Top and sides of a portable mains stabilizer's case. The cover also carries the handle, so the whole unit hangs from it: 355 N proof load.

Datum: middle of the top's outer face; x across, y forward, z down.

It goes over a steel frame 178 wide, 286 long, its underside at z 202. The frame's M4 threads are at:
- top: x 0, y ±136.5
- each side: y -110, 0 and 110 at z 194; y ±133 at z 109

The handle's two M4 screws pass at y ±67, with a steel channel 254 long under them.

A fan draws at most 55 m³/h in through the sides. The air should strike the transformer, which is 155 across, centred on y -13, from z 114 to 196. No opening may admit a 12 mm finger.

Product limits: 210 wide, 360 long. Indoors, Class I; 10,000 a year.

A single inverted U closes three sides with two folds. I stamp it from 0.8 DC01. The frame stiffens its edges and the channel spreads the handle's pull, so the sheet can be thin. Twelve screws hold it, but not evenly: the two on top lie 9.5 past the channel's ends and take most of the proof load, at worst 355 / 2 = 178 N each. An M4 bears that easily.

The outside is 180 wide, so 178.4 is left inside. That is 0.2 a side over the frame, room for the paint. The sides end at z 201, 1 above the floor's underside. The ends overhang the frame by 6 on top and slope back to 1 at the lower edge.

Each side has two rows of twenty slots, 3 x 30, between z 116 and 184, abreast of the transformer. All 80 give about 7000 mm², so the air enters at up to 55 / 3600 / 0.007 = 2.2 m/s. At 3 wide they keep fingers out, and 5 mm of sheet remains between neighbours.

All screw holes are 4.5, for M4.

The part in CadQuery (millimetres):

```python
"""Cover.

The origin is the middle of the top's outer face, but z points up here, so the brief's depths are negative.
Constants named _Y count from the frame's rear face, those named _Z from the ground under the feet.
"""

import cadquery as cq

WIDTH = 180
HEIGHT = 202
LENGTH = 286
FOOT_H = 12
COVER_T = 0.8
OVERHANG, SKIRT_OVERHANG = 6, 1  # of the cover at each end: on top, at its lower edge
COVER_LIFT = 1  # the cover's lower edge over the underside
COVER_BROW, COVER_CORNER_R = 8, 1  # its ends run straight down so far before they slope
FLANGE_HOLE = 8  # the screws along the skirt, over the frame's underside
SIDE_HOLE = 10  # the screws at the ends of the cover's sides
TOP_HOLE = 6.5  # the top screws, from the frame's ends: as near its folds as a threaded collar can be drawn
MIDDLE_Y = LENGTH / 2
TOP_Z = FOOT_H + HEIGHT
SIDE_SCREW_Z = 105
SKIRT_SCREW_Z = FOOT_H + FLANGE_HOLE
SKIRT_SCREW_YS = [MIDDLE_Y + k * 110 for k in (-1, 0, 1)]
SIDE_SCREW_YS = [SIDE_HOLE, LENGTH - SIDE_HOLE]
TOP_SCREW_YS = [TOP_HOLE, LENGTH - TOP_HOLE]
VENT_W, VENT_L, VENT_PITCH, VENT_COUNT = 3, 30, 8, 20  # intake slots
VENT_Y, VENT_Z, VENT_ROW_PITCH = MIDDLE_Y, 64, 37  # their jets strike the transformer's sides
CLEAR = {3: 3.4, 4: 4.5, 5: 5.5, 8: 9}
HANDLE_PITCH = 134
SIDES = (-1, 1)

t, long = COVER_T, LENGTH + 2 * OVERHANG

# the outside, with its sloping ends and square folds; the inside radius is t
outline = [(MIDDLE_Y + SKIRT_OVERHANG, COVER_LIFT - HEIGHT), (long / 2, -COVER_BROW), (long / 2, 0)]
cover = (
    cq.Workplane("YZ")
    .polyline(outline + [(-y, z) for y, z in reversed(outline)])
    .close()
    .extrude(WIDTH / 2, both=True)
    .edges("|X and <Z")
    .fillet(COVER_CORNER_R)
    .edges("|Y and >Z")
    .fillet(2 * t)
)
inside = (
    cq.Workplane("XY")
    .box(WIDTH - 2 * t, 2 * long, HEIGHT, centered=(True, True, False))
    .translate((0, 0, -t - HEIGHT))
    .edges("|Y and >Z")
    .fillet(t)
)
cover = cover.cut(inside)

# intake slots through both sides
vents = (
    cq.Workplane("YZ", origin=(0, VENT_Y - MIDDLE_Y, VENT_Z - TOP_Z))
    .rarray(VENT_PITCH, VENT_ROW_PITCH, VENT_COUNT, 2)
    .slot2D(VENT_L, VENT_W, 90)
    .extrude(WIDTH, both=True)
)
cover = cover.cut(vents)

# the cover's screws: on each side three along the skirt and two at the ends
side_holes = (
    cq.Workplane("YZ", origin=(0, -MIDDLE_Y, -TOP_Z))
    .pushPoints([(y, SKIRT_SCREW_Z) for y in SKIRT_SCREW_YS] + [(y, SIDE_SCREW_Z) for y in SIDE_SCREW_YS])
    .circle(CLEAR[4] / 2)
    .extrude(WIDTH, both=True)
)
cover = cover.cut(side_holes)

# two screws on top, and the handle's
top_holes = (
    cq.Workplane("XY")
    .pushPoints([(0, y - MIDDLE_Y) for y in TOP_SCREW_YS] + [(0, side * HANDLE_PITCH / 2) for side in SIDES])
    .circle(CLEAR[4] / 2)
    .extrude(2 * t, both=True)
)
cover = cover.cut(top_holes)

result = cover
```
